The lid of an outdoor robot's chassis keeps grit off the electronics and carries 27.2 kg on two 25.4 mm square rails, 406 mm long, which lie lengthwise 127 mm either side of the middle, each with M6 screws from below at its middle and 165 mm to either side. With the axle line as datum height, the chassis is 381 mm wide and 558.8 mm long, its walls reach 43 mm up, its end walls have M6 threads 31 mm up and 154 mm to either side, whose flanges stand 1.5 mm proud, and its contents reach 82 mm up. On each side two round flanges, 70 mm across, 5 mm thick and 457.2 mm apart, stand on the axle line and may bear load, the tyres leave about 400 mm between them, and 60 lids are needed a year.

At 60 a year a mould would not pay, so this is one laser-cut blank of 2.28 mm 5052-H32 with six bends and four welded corner seams.

The load should reach the wheels without hanging on the bolts. The side walls therefore have arches that sit on the four round flanges, with 67 N on each. This also brings the bolt holes into line.

The flat top is 407 mm long between the folds of the 45 degree ends, so each rail runs almost from fold to fold. If the top alone bends between the side walls, 133 N x 67 mm / 353 mm³ gives 25 MPa.

At 388 mm the lid clears the tyres. The end lips stand 1.9 mm off the chassis, to pass the 1.5 mm thread flanges. Their holes are 7.5 mm for M6, and the lip's edge swells 2 mm round each to keep metal below the hole.

The model, in build123d:

```python
"""Cover. The middle of the top's upper face is the origin."""

import math
from build123d import *

WHEELBASE = 457.2
TYRE_D = 262  # over the lugs of a nominal 10 inch tyre
AXLE_Z = TYRE_D / 2
M6_HOLE = 6.6
FIT_PLAY = 0.4  # at each end of what goes between or over two folded walls
CHASSIS_L = 558.8
SHEET_T, SHEET_R = 2.28, 2.5  # thickness and inner bend radius
RIVET_HEAD_H = 1.5
LIP_OUT = RIVET_HEAD_H + FIT_PLAY + SHEET_T
COVER_L, COVER_W = CHASSIS_L + 2 * LIP_OUT, 388
COVER_Z, COVER_H = 257, 103  # top above the floor; depth of the walls
BEVEL = 80  # rise and run of the 45 degree ends
TOP_L = COVER_L - 2 * BEVEL
SEAM_GAP, RELIEF = 0.2, 2.3  # at the four corner seams, which are TIG welded
COVER_BOLT_X, COVER_BOLT_Z = 154, 162
LIP_HOLE = 7.5  # under the washers
LIP_EAR_R = 10  # the lip's edge swells round each bolt
ARCH_PLAY = 0.3  # the side walls rest in arches on the four bearing housings, which brings the bolt holes in line
RAIL_SPACING = 254
RAIL_SCREWS, RAIL_SCREW_PITCH = 3, 165  # from below
HOUSING_D = 70
SIDES = (-1, 1)
CORNERS = [(s, t) for s in SIDES for t in SIDES]


def folded(outside, inside, turns, thickness, radius):
    """Section of a folded sheet, from the corner points of its two faces. turns: 1 at each bend that the first face goes round, else -1."""
    with BuildSketch() as section:
        Polygon(*outside, *inside[::-1], align=None)
        for face, way in ((outside, 1), (inside, -1)):
            for corner, turn in zip(face[1:-1], turns):
                fillet(section.vertices().sort_by_distance((*corner, 0))[0], radius + thickness * (turn == way))
    return section.sketch


def mirrored(half):
    """The points of a symmetric section, from those of its right half."""
    return [(-x, y) for x, y in half[::-1]] + list(half)


RAIL_SCREW_AT = [(s * RAIL_SPACING / 2, (k - (RAIL_SCREWS - 1) / 2) * RAIL_SCREW_PITCH) for s in SIDES for k in range(RAIL_SCREWS)]
SHEET_OUT = SHEET_R + SHEET_T
EIGHTH = math.tan(math.radians(22.5))
TOP_FLAT = TOP_L / 2 - SHEET_OUT * EIGHTH  # half the length between the bevels' bends
WALL_END, WALL_KNEE, WALL_SHOULDER = COVER_L / 2 - SHEET_T - SEAM_GAP, -BEVEL - (SHEET_T + SEAM_GAP) * EIGHTH, SHEET_OUT + RELIEF
WALL_HALF = [(TOP_FLAT - RELIEF, -SHEET_OUT), (WALL_END + WALL_KNEE + WALL_SHOULDER, -WALL_SHOULDER), (WALL_END, WALL_KNEE), (WALL_END, -COVER_H)]


def cover_wall():
    """A side wall below its bend, in y and z from the middle of the top. It is tucked in behind bevel and lip."""
    with BuildSketch() as wall:
        Polygon(*mirrored(WALL_HALF)[::-1], align=None)
        with Locations(*[(t * WHEELBASE / 2, AXLE_Z - ARCH_PLAY - COVER_Z) for t in SIDES]):
            Circle(HOUSING_D / 2 + ARCH_PLAY, mode=Mode.SUBTRACT)
    return wall.sketch


def lip_ear():
    """The lip round a bolt, which stands on the origin."""
    edge = COVER_Z - COVER_H - COVER_BOLT_Z
    with BuildSketch() as ear:
        Circle(LIP_EAR_R)
        with Locations((0, edge)):
            Rectangle(4 * LIP_EAR_R, LIP_EAR_R - edge + 1, align=(Align.CENTER, Align.MIN))
        fillet(ear.vertices().filter_by(lambda v: 1 < abs(v.X) < LIP_EAR_R), 2 * LIP_EAR_R)
    return ear.sketch


slip = SHEET_T * EIGHTH
outside = mirrored([(TOP_L / 2, 0), (COVER_L / 2, -BEVEL), (COVER_L / 2, -COVER_H)])
inside = mirrored([(TOP_L / 2 - slip, -SHEET_T), (COVER_L / 2 - SHEET_T, -BEVEL - slip), (COVER_L / 2 - SHEET_T, -COVER_H)])
bend_x = COVER_W / 2 - SHEET_OUT
with BuildPart() as cover:
    with BuildSketch(Plane.YZ):
        add(folded(outside, inside, (1, 1, 1, 1), SHEET_T, SHEET_R))
    extrude(amount=COVER_W / 2, both=True)
    with BuildSketch():  # room for the side bends, and their reliefs
        with Locations(*[(s * COVER_W / 2, 0) for s in SIDES]):
            Rectangle(2 * SHEET_OUT, 2 * TOP_FLAT)
        with Locations(*[(s * (bend_x + RELIEF), t * (TOP_FLAT - RELIEF / 2)) for s, t in CORNERS]):
            SlotCenterToCenter(2 * RELIEF, RELIEF)
    extrude(amount=-SHEET_OUT, mode=Mode.SUBTRACT)
    with BuildSketch(Plane.XZ):
        for s in SIDES:
            with Locations((s * bend_x, -SHEET_OUT)):
                Circle(SHEET_OUT)
                Circle(SHEET_R, mode=Mode.SUBTRACT)
        Rectangle(2 * bend_x, 4 * SHEET_OUT, mode=Mode.SUBTRACT)
        Rectangle(2 * COVER_W, 2 * SHEET_OUT, mode=Mode.INTERSECT)
    extrude(amount=TOP_FLAT - RELIEF, both=True)
    with BuildSketch(Plane.YZ.offset(-COVER_W / 2), Plane.YZ.offset(COVER_W / 2 - SHEET_T)):
        add(cover_wall())
    extrude(amount=SHEET_T, dir=(1, 0, 0))
    bolts = [(s * COVER_BOLT_X, COVER_BOLT_Z - COVER_Z) for s in SIDES]
    with BuildSketch(Plane.XZ.offset(COVER_L / 2), Plane.XZ.offset(SHEET_T - COVER_L / 2)):
        with Locations(*bolts):
            add(lip_ear())
    extrude(amount=SHEET_T, dir=(0, 1, 0))
    with BuildSketch(Plane.XZ):
        with Locations(*bolts):
            Circle(LIP_HOLE / 2)
    extrude(amount=COVER_L, both=True, mode=Mode.SUBTRACT)
    with Locations(*RAIL_SCREW_AT):
        Hole(M6_HOLE / 2)

result = cover.part
```
